On one deck of an eight-position switch, a common must reach two fixed contacts in an uneven pattern. Contact P closes in positions 1, 7 and 8, contact Q in positions 6, 7 and 8. This part is the moving contact; it turns 30° a step.

Angles run in the direction of turning, from P; seen with the part in front of its rotor, that is clockwise. Q is at −30°. Both have pads from 7.5 to 7.95 mm radius, 0.9 mm wide. The common, at −60°, has pads from 6.15 to 6.6 mm that must always touch; outside 7.2 mm its jaws stand clear of the part. All jaws grip from both faces and expect 0.4 mm of thickness. Keep within 9 mm radius.

The part sits on an insulating rotor, 1.85 mm thick and 5.5 mm in radius. Three slots of 1.4 × 0.7 mm, 4.25 mm from the axis, are free for fixing it. In position 1 they are at −60°, 60° and 180°.

2 A at 28 V; 20,000 a year.

Drawn out on the circle, the pattern is one long contact. In position 1 its trailing end covers P but not Q. Five steps later its leading end has come round to Q, and one step after that to P. A sector of half a turn, plus 13.5° at each end to cover the pads fully, does exactly this.

The sector reaches 8.2 mm radius. The ring inside it, from 5.1 to 7.0 mm, keeps the common connected at every angle and stays 0.5 mm short of the pads of P and Q.

It is stamped from 0.4 mm brass C260 and silver plated for the wiping faces. Corners are rounded to 0.3 mm.

Three prongs, 1.2 mm wide, are bent from the ring's opening at the slots' angles. For this thin rotor each takes about 4 mm of strip, so all three fit within the 5.1 mm radius without meeting. Their forked ends are spread behind the rotor.

CAD program (FreeCAD, mm):

```python
"""Sector blade in position 1: P lies on +x, and the rotor below z = 0.

Seen from +z the blade turns clockwise, so the brief's angles change sign here: Q lies at +30 degrees.
"""

import math

import FreeCAD as App
import Part
from FreeCAD import Vector

BROWN_T = 1.6
ROTOR_R = 5.5
FLOAT = 0.25
BLADE_T, BLADE_BORE_R, RING_R, TAB_R = 0.4, 5.1, 7.0, 8.2
TAB_W = 3.6  # half of it is how far the sector runs past its half turn at each end
PRONG_R, PRONG_W, PRONG_BEND, PRONG_ANGLE = 4.2, 1.2, 0.35, 60
THIN_WEB = BROWN_T + FLOAT

ORIGIN, Z_AXIS = Vector(0, 0, 0), Vector(0, 0, 1)


def blade_ring():
    """A ring with a tab drawn out over half a turn."""
    sector = Part.makeBox(2 * TAB_R, 2 * TAB_R, BLADE_T, Vector(-TAB_R, TAB_W / 2 - 2 * TAB_R, 0))
    # the seam of the disc goes to +y, outside the sector
    disc = Part.makeCylinder(TAB_R, BLADE_T).rotated(ORIGIN, Z_AXIS, 90)
    ring = disc.common(sector).fuse(Part.makeCylinder(RING_R, BLADE_T)).removeSplitter()
    corners = [
        e
        for e in ring.Edges
        if e.BoundBox.ZLength > BLADE_T / 2 and abs(e.CenterOfMass.y - TAB_W / 2) < 1e-4
    ]
    ring = ring.makeFillet(0.3, corners)
    # the seam of the bore goes to -x, where a prong covers it
    bore = Part.makeCylinder(BLADE_BORE_R, BLADE_T).rotated(ORIGIN, Z_AXIS, 180)
    return ring.cut(bore)


def prong_tip():
    """A prong's forked end in (across, beyond the rotor), spread over the slot's ends."""
    half = [(0.95, 0), (1.2, 0.6), (0.9, 0.75), (0, 0.2)]
    return half + [(-y, z) for y, z in reversed(half[:-1])]


web = THIN_WEB
prongs = 3

inner_x, outer_x = PRONG_R - BLADE_T / 2, PRONG_R + BLADE_T / 2
bend_r = PRONG_BEND + BLADE_T  # outside of the bend


def side_point(x, z):
    """A point on the prong's side at -y."""
    return Vector(x, -PRONG_W / 2, z)


bend_x = inner_x + bend_r
c45 = math.cos(math.radians(45))
p1 = side_point(ROTOR_R, BLADE_T)
p2 = side_point(bend_x, BLADE_T)
p3 = side_point(inner_x, -PRONG_BEND)
p4 = side_point(inner_x, -web)
p5 = side_point(outer_x, -web)
p6 = side_point(outer_x, -PRONG_BEND)
p7 = side_point(bend_x, 0)
p8 = side_point(ROTOR_R, 0)
outer_mid = side_point(bend_x - bend_r * c45, -PRONG_BEND + bend_r * c45)
inner_mid = side_point(bend_x - PRONG_BEND * c45, -PRONG_BEND + PRONG_BEND * c45)

profile = Part.Wire(
    [
        Part.LineSegment(p1, p2).toShape(),
        Part.Arc(p2, outer_mid, p3).toShape(),
        Part.LineSegment(p3, p4).toShape(),
        Part.LineSegment(p4, p5).toShape(),
        Part.LineSegment(p5, p6).toShape(),
        Part.Arc(p6, inner_mid, p7).toShape(),
        Part.LineSegment(p7, p8).toShape(),
        Part.LineSegment(p8, p1).toShape(),
    ]
)
prong = Part.Face(profile).extrude(Vector(0, PRONG_W, 0))

points = [Vector(inner_x, y, -web - z) for y, z in prong_tip()]
tip = Part.Face(Part.makePolygon(points + points[:1])).extrude(Vector(BLADE_T, 0, 0))
prong = prong.fuse(tip).removeSplitter()

blade = blade_ring().multiFuse(
    [prong.rotated(ORIGIN, Z_AXIS, PRONG_ANGLE + i * 360 / prongs) for i in range(prongs)]
)

result = blade.removeSplitter()
Part.show(result)
```
